Six button cells in a lock alarm stand half out of their well and need a removable, splash-tight lid. Datum: centre of the well's rim, z up.

- Rim: 39.8 x 15.5 mm outside, 36.2 x 11.9 mm inside, corners about 2 mm. A foam frame, 1.5 mm thick, lies on it and should be squeezed to 1 mm all round.
- Cells: a row along x, 11.6 mm across, axis at z = 0.8. At each end of the row a brass contact, 6 mm wide, stands against the well's end wall (outer face at x = ±18.1) and rises to z = 4.2.
- Two M1.6 x 6 screws go into brass threads, 4 mm long, at y = ±9.2. The bosses round them are 5.2 mm across and end at z = 0.
- A cover leaves 24.1 mm of width, and 9 mm of height at the lower end.
- Road shake, spray, -10 to +50 °C.
- The owner takes it off for each change of cells.
- Tools without side movements; 100,000 a year.

With only two screws, both at mid-length, a flat lid would bow up at its ends and let the foam leak. The cells need a raised roof anyway, so I make it an arch along the row: 1.2 mm of ABS with an inside radius of 6.05 mm, which clears the cells by 0.25 mm. The arch stiffens the lid lengthwise, and its top stays about 8 mm above the rim.

The squeeze must not depend on how hard the owner tightens the screws. The two ears therefore bottom on the bosses, while the recess for the foam is 1 mm high. The ears are 2.5 mm thick, so a 6 mm screw has 3.5 mm of thread in the brass. An edge about 1 mm wide surrounds the foam and keeps it in place.

The lid is 23.6 mm wide over the ears, inside the cover's 24.1 mm. All of it draws straight from a simple injection mould.

CAD program (CadQuery, mm):

```python
"""Battery lid."""

import cadquery as cq

WIDTH = 28
DECK = 23
CORE_DRAFT = 1
CASE_WALL = 1.2
BASE_H = 3
BOX_H = 7.5
BOARD_Z = DECK + BASE_H
ROOF_Z = BOARD_Z + BOX_H
CELL_D = 11.6
WELL_L, WELL_W, WELL_H, WELL_WALL = 36.2, CELL_D + 0.3, 5, 1.8
CELL_Z, LID_Z, LID_T, PAD_T, PAD_SQUEEZE = ROOF_Z + CELL_D / 2, ROOF_Z + WELL_H, 2.5, 1.5, 0.5
LID_SCREW_PITCH = 18.4
LID_HOLE_D = 1.9
INSERT_D = 2.6
LID_BOSS_D = 2 * INSERT_D
LID_SCREWS = [(0, side * LID_SCREW_PITCH / 2) for side in (-1, 1)]


def rim(margin, height):
    return (
        cq.Workplane("XY")
        .box(WELL_L + 2 * margin, WELL_W + 2 * margin, height, centered=(True, True, False))
        .edges("|Z")
        .fillet(margin + 0.5)
    )


def arch(wall):
    # over the cells, from the top of the pad
    barrel = (
        cq.Workplane("YZ", origin=(0, 0, CELL_Z - LID_Z))
        .circle(WELL_W / 2 + 0.1 + wall)
        .extrude(WELL_L, both=True)
    )
    return (
        cq.Workplane("XY", origin=(0, 0, PAD_T - PAD_SQUEEZE))
        .rect(WELL_L + 0.6 + 2 * wall, WIDTH)
        .extrude(CELL_D, taper=CORE_DRAFT)
        .intersect(barrel)
    )


def lid_room():
    return rim(WELL_WALL + 0.05, PAD_T - PAD_SQUEEZE).union(arch(0))


room, roof = lid_room(), arch(CASE_WALL)
ears = cq.Workplane("XY").slot2D(LID_SCREW_PITCH + LID_BOSS_D, LID_BOSS_D, 90).extrude(LID_T)

# its ears bottom on the bosses with the pad squeezed by a third, and its arch keeps it flat
lid = (
    rim(WELL_WALL + 1, LID_T)
    .union(ears)
    .pushPoints(LID_SCREWS)
    .circle(LID_HOLE_D / 2)
    .cutThruAll()
    .union(roof)
    .cut(room)
)

result = lid
```
